- Closes the opening in the top of a cargo drone's fuselage through which the battery is changed.
- Datum: the opening's front edge, on the centre line. The opening is 139.4 mm wide and 331.4 long, with corners of radius 3.2.
- The outside continues the fuselage, a 1.1 mm ABS shell. Its crown is 64 mm above the parting plane at the datum, then 78, 91, 105 and 110 at 39, 89, 179 and 269 mm aft, and level from there.
- A ledge 2.4 mm under the outer surface carries foam tape, 2 mm thick, which seals at 1.2 to 1.5.
- An M4 insert lies on the centre line, 317.7 mm aft.
- A separate rim with a front toe is glued underneath and stiffens the hatch.
- Lift: 25 N of suction at 30 m/s and 11 N from the foam.
- Sun and light rain. 50 a year.

The hatch has to continue a doubly curved shell and grow with it in the sun, so it is ABS too, vacuum-formed over the same surface and then trimmed. At 50 a year a simple forming tool is enough.

The wall is 1.1 mm. Over a ledge 2.4 mm down, that squeezes the foam to 1.3 mm, inside its sealing range, and leaves the outside flush.

The blank is 137 x 329 mm, which leaves 1.2 mm on every side for trimming and paint. Its corners stay square for a straight trim. They still clear the opening's 3.2 mm radius by about 0.4 mm.

The glued rim's toe holds the front, so one 4.5 mm hole at the rear takes the M4 screw. The sheet needs no ribs or bosses of its own; the rim stiffens it against the 36 N.

The model, in CadQuery:

```python
"""Battery hatch, in the aircraft's axes: y runs aft and z up. The opening's front edge lies at y = -378.7, and the parting plane at z = 385."""

import math
import cadquery as cq

DRAFT = 0.035  # lean of the formed sides
AXIS_Z = 385  # thrust line and parting
FUSELAGE = [(-442, 31, 354, 416, 2, 2), (-430, 48, 342, 425, 2.3, 2.1), (-410, 67, 330, 436, 2.7, 2.3), (-380, 88, 322, 449, 3.2, 2.5),
            (-340, 105, 318, 463, 3.7, 2.7), (-290, 114, 316, 476, 4.1, 3), (-200, 117, 316, 490, 4.4, 3.3), (-110, 117, 316, 495, 4.5, 3.4),
            (50, 116, 316, 495, 4.5, 3.4), (130, 113, 316, 488, 4.5, 3.3), (220, 103, 318, 467, 4.2, 3), (320, 80, 334, 436, 3.2, 2.6),
            (390, 46, 358, 412, 2.4, 2.2), (420, 20, 372, 398, 2, 2)]
CROWN_Z = FUSELAGE[7][3]
SHELL = 1.1


def eased(rows, count):
    """Rows at even steps on curves that pass through the given ones and never overshoot them."""
    steps = [math.hypot(b[0] - a[0], max(abs(v - u) for u, v in zip(a[1:4], b[1:4]))) for a, b in zip(rows, rows[1:])]
    rates = [[(v - u) / h for u, v in zip(a, b)] for a, b, h in zip(rows, rows[1:], steps)]
    slopes = [rates[0], *([2 * p * q / (p + q) if p * q > 0 else 0 for p, q in zip(a, b)] for a, b in zip(rates, rates[1:])), rates[-1]]
    out = []
    for i in range(count):
        s, k = i * sum(steps) / (count - 1), 0
        while k < len(steps) - 1 and s > steps[k]:
            s, k = s - steps[k], k + 1
        t, h = s / steps[k], steps[k]
        out.append([(1 + 2 * t) * (1 - t) ** 2 * a + t * (1 - t) ** 2 * h * p + t * t * (3 - 2 * t) * b + t * t * (t - 1) * h * q
                    for a, b, p, q in zip(rows[k], rows[k + 1], slopes[k], slopes[k + 1])])
    return out


def with_slopes(rows):
    """Each row with the rate at which its sizes change along the first column."""
    pairs = [(rows[max(k - 1, 0)], rows[min(k + 1, len(rows) - 1)]) for k in range(len(rows))]
    return [(row, [(v - u) / (b[0] - a[0]) for u, v in zip(a, b)]) for row, (a, b) in zip(rows, pairs)]


def row_at(rows, place):
    """The row at a place along the first column, in a straight line between its neighbours."""
    k = min(max(sum(row[0] <= place for row in rows) - 1, 0), len(rows) - 2)
    a, b = rows[k], rows[k + 1]
    return [u + (v - u) * (place - a[0]) / (b[0] - a[0]) for u, v in zip(a, b)]


def arch(y, half, reach, power, lean):
    """Half a superellipse from +x to -x that bulges up from the parting by reach; its sides lean in for draft."""
    turns = [k * math.pi / 200 for k in range(201)]
    rise = [math.sin(t) ** (2 / power) if 0 < k < 200 else 0 for k, t in enumerate(turns)]
    fine = [((half - lean * r) * math.copysign(abs(math.cos(t)) ** (2 / power), math.cos(t)), r * reach) for t, r in zip(turns, rise)]
    run = [0]
    for a, b in zip(fine, fine[1:]):
        run.append(run[-1] + math.dist(a, b))
    spots = [row_at([(s, *p) for s, p in zip(run, fine)], run[-1] * k / 16) for k in range(17)]
    points = [cq.Vector(x, y, AXIS_Z + r) for _, x, r in spots]
    ways = [cq.Vector(-lean, 0, reach * way).normalized() * (run[-1] / 16) for way in (1, -1)]
    return cq.Edge.makeSpline(points, tangents=ways, parameters=list(range(17)), scale=False)


def hull_wire(row, slopes, inset):
    """A section of the fuselage's half above the parting."""
    y, half, _, top, _, power = row
    flare = math.hypot(1, slopes[1])
    high = top - inset * math.hypot(1, slopes[3]) - AXIS_Z
    edge = arch(y, half - inset * flare, high, power, DRAFT * flare * high)
    return cq.Wire.assembleEdges([edge, cq.Edge.makeLine(edge.endPoint(), edge.startPoint())])


HULL_ROWS = with_slopes(eased(FUSELAGE, 40))


def hull(inset=0.0):
    return cq.Workplane(obj=cq.Solid.makeLoft([hull_wire(row, slopes, inset) for row, slopes in HULL_ROWS]))


half, front, rear, screw_y = 69, -378, -48, -61

outline = (
    cq.Workplane("XY", origin=(0, (front + rear) / 2, AXIS_Z + 1))
    .rect(2 * half - 1, rear - front - 1)
    .extrude(200)
)
screw_hole = cq.Workplane("XY", origin=(0, screw_y, CROWN_Z)).circle(4.5 / 2).extrude(5, both=True)

result = hull().intersect(outline).cut(hull(SHELL)).cut(screw_hole)
```
